The thumb's drive swings with the thumb and needs a skin. Origin on the knuckle pin; X to the tip, Y to the back, Z along the pin.

Inside are a gear box and its bracket. The box is 13.6 mm wide, with its nose at X 12.5 and its top at Y 21.6 with 3.5 mm bevels; an ear beside the knuckle reaches Z 8.4. Toward the palm its cheeks reach Y -4.5. The bracket's flange, X -32.5 to -27.5, has a 9.5 mm radius round the swing axis at Y 14.75. Its tongue runs on to X -16.6, between Y -2.5 and 1.5, with an M2 thread in its side at (-18.5, -0.5). The heads of two M3 screws stand 1.65 mm out of its palm side.

The knuckle pin is 3 x 22 mm. The thumb's plates, 8 mm wide together, swing below Y 7.9. With the skin already on, they go in from the palm side with their wheel, and after them a guard 10.6 mm wide. A 2 mm key must reach the worm from the front, at Y 14.75. The palm's pocket has a 12.2 mm radius round the swing axis. Expect knocks; 60 a year.

This hood has to slide over a box, an ear and a bracket of different widths, so I sinter it from PA12 with a stepped cavity, 0.3 mm clear of their sides, and fit it from the front.

The widest thing inside is the bracket's flange. With 0.3 mm of room and a 1.7 mm wall that gives 23 mm across, and a back of 11 mm radius that keeps nearly 0.5 mm to the palm's pocket at the closest place. Toward the tip it narrows to 18.4 mm. It ends at X 14.2, which leaves a 1.4 mm wall in front of the box's nose.

A slot 8.8 mm wide lets the plates swing, and a 3 mm hole in the nose admits the key. Behind the nose the underside is open 14.2 mm wide, which lets in the wheel and the guard. The knuckle pin passes through 3.3 mm holes in both sides, so it also locates the hood.

One M2 screw holds the rear. A 4 mm pad inside bridges the clearance there, so the screw clamps nylon against the bracket and doesn't bend the wall.

The model, in FreeCAD:

```python
"""Thumb housing."""

import math
import FreeCAD as App
import Part
from FreeCAD import Vector

X = Vector(1, 0, 0)
Z = Vector(0, 0, 1)
CLEAR = {2: 2.2, 2.5: 2.7, 3: 3.4, 4: 4.5}  # clearance holes
SEAM = 0.3  # room round a sintered piece

MODULE = 0.8
TEETH = 25
WORM_PITCH_D = 9.5
WORM_Y = (WORM_PITCH_D + MODULE * TEETH) / 2
WORM_END = 12.5
BOX_HALF = 6.8
BOX_TOP = 21.6
BOX_FOOT = 1.5
BOX_BEVEL = 3.5
BOX_FRONT = WORM_END
BOX_ROOF = 7.9
WHEEL_HALF = 2.5
KNUCKLE_PIN = 3
LINK_ANCHOR = (5.5, 3.4)
FORK_TOP = 8.4
FORK_EAR = [(*LINK_ANCHOR, 2.8), (4, 9, 2.5), (-0.5, 5.5, 2.5)]
FINGER_PLATE_T = 1.5
BRACKET_R, BRACKET_FACE, BRACKET_T, BRACKET_TONGUE, BRACKET_END = 9.5, -27.5, 5, 4, -16.6
THUMB_HOUSING_ROWS = [(-32.5, 11.5, -6.5, 26.3, 11, 3), (-19.5, 11.5, -6.8, 26.3, 11, 3), (-6.5, 11.5, -6.5, 26.1, 11, 3),
                      (5, 11, -4, 25.2, 10.5, 3), (14.2, 9.2, 3, 23.2, 7.5, 3)]
THUMB_HOUSING_SCREW = (-18.5, -0.5)
END_VIEW = App.Placement(Vector(0, 0, 0), App.Rotation(Vector(1, 1, 1), 120))  # x along Y, y along Z


def outline(*corners):
    """A face through corners (x, y), or (x, y, radius) where they are rounded."""
    points, turns = [Vector(c[0], c[1], 0) for c in corners], []
    for k, corner in enumerate(corners):
        p = points[k]
        if len(corner) == 2:
            turns.append((p, None, p))
            continue
        a, b = (points[k - 1] - p).normalize(), (points[(k + 1) % len(points)] - p).normalize()
        half, r = math.acos(a.dot(b)) / 2, corner[2]
        turns.append((p + a * (r / math.tan(half)), p + (a + b).normalize() * (r / math.sin(half) - r), p + b * (r / math.tan(half))))
    return joined(turns)


def joined(turns):
    edges = []
    for (start, mid, end), after in zip(turns, turns[1:] + turns[:1]):
        if mid is not None:
            edges.append(Part.Arc(start, mid, end).toShape())
        if (after[0] - end).Length > 1e-6:
            edges.append(Part.LineSegment(end, after[0]).toShape())
    return Part.Face(Part.Wire(edges))


def slab(face, low, high, on=App.Placement()):
    """Extrudes a sketch from low to high above a plane."""
    solid = face.translated(Vector(0, 0, low)).extrude(Vector(0, 0, high - low))
    return solid.transformed(on.toMatrix())


def block(x0, x1, y0, y1, z0, z1):
    return Part.makeBox(x1 - x0, y1 - y0, z1 - z0, Vector(x0, y0, z0))


def rod(at, way, d, length):
    return Part.makeCylinder(d / 2, length, Vector(*at), way)


def palm_section(y0, y1, z0, z1, radii):
    corners = ((y1, z1), (y0, z1), (y0, z0), (y1, z0))
    return outline(*[(*c, r) for c, r in zip(corners, radii)])


def boxy_body(rows):
    """A loft through the rounded sections of rows."""
    wires = []
    for x, *row in rows:
        section = palm_section(*row).translated(Vector(0, 0, x))
        wires.append(section.transformed(END_VIEW.toMatrix()).OuterWire)
    return Part.makeLoft(wires, True, False, False, 8)


PLATE_OUT = WHEEL_HALF + FINGER_PLATE_T
BRACKET_BACK, BRACKET_BOTTOM = BRACKET_FACE - BRACKET_T, BOX_FOOT - BRACKET_TONGUE


def bracket_plan(grow=0, below=0):
    """Across the swing axis: x to the back, y along the pin."""
    r, bottom = BRACKET_R + grow, BRACKET_BOTTOM - grow - below
    return outline((bottom, -r, 1.5), (WORM_Y + r, -r, r - 0.1), (WORM_Y + r, r, r - 0.1), (bottom, r, 1.5))


THUMB_HOUSING_SEAT = 11

housing = boxy_body([(x, y0, y1, -half, half, (back, palm, palm, back)) for x, half, y0, y1, back, palm in THUMB_HOUSING_ROWS])
housing = housing.cut(slab(bracket_plan(SEAM, below=2.1), BRACKET_BACK - 1, BRACKET_END + SEAM, END_VIEW))
housing = housing.fuse(rod((*THUMB_HOUSING_SCREW, -BRACKET_R), -Z, 4, 1)).removeSplitter()  # the screw clamps this pad to the bracket

top, half, nose, bevel = BOX_TOP + SEAM, BOX_HALF + SEAM, BOX_FRONT + SEAM, BOX_BEVEL - 0.1
box = outline((-14, -half), (top - bevel, -half), (top, bevel - half), (top, half - bevel), (top - bevel, half), (-14, half))
housing = housing.cut(slab(box, BRACKET_END, nose, END_VIEW))
housing = housing.cut(block(0, 16, -14, BOX_ROOF + SEAM, -PLATE_OUT - 0.4, PLATE_OUT + 0.4))

# it slides on over the box's ear
ear_front = max(x + r for x, y, r in FORK_EAR)
ear_low = min(y - r for x, y, r in FORK_EAR)
ear_high = max(y + r for x, y, r in FORK_EAR)
housing = housing.cut(block(BRACKET_END, ear_front + SEAM, ear_low - SEAM, ear_high + SEAM, 0, FORK_TOP + SEAM))

housing = housing.cut(rod((nose, WORM_Y, 0), X, 3, 3))  # a key reaches the worm
housing = housing.cut(rod((0, 0, 12), -Z, KNUCKLE_PIN + SEAM, 24))
housing = housing.cut(rod((*THUMB_HOUSING_SCREW, -12), Z, CLEAR[2], 3))
housing = housing.cut(rod((*THUMB_HOUSING_SCREW, -12), Z, 4.3, 12 - THUMB_HOUSING_SEAT))

result = housing.removeSplitter()
Part.show(result)
```
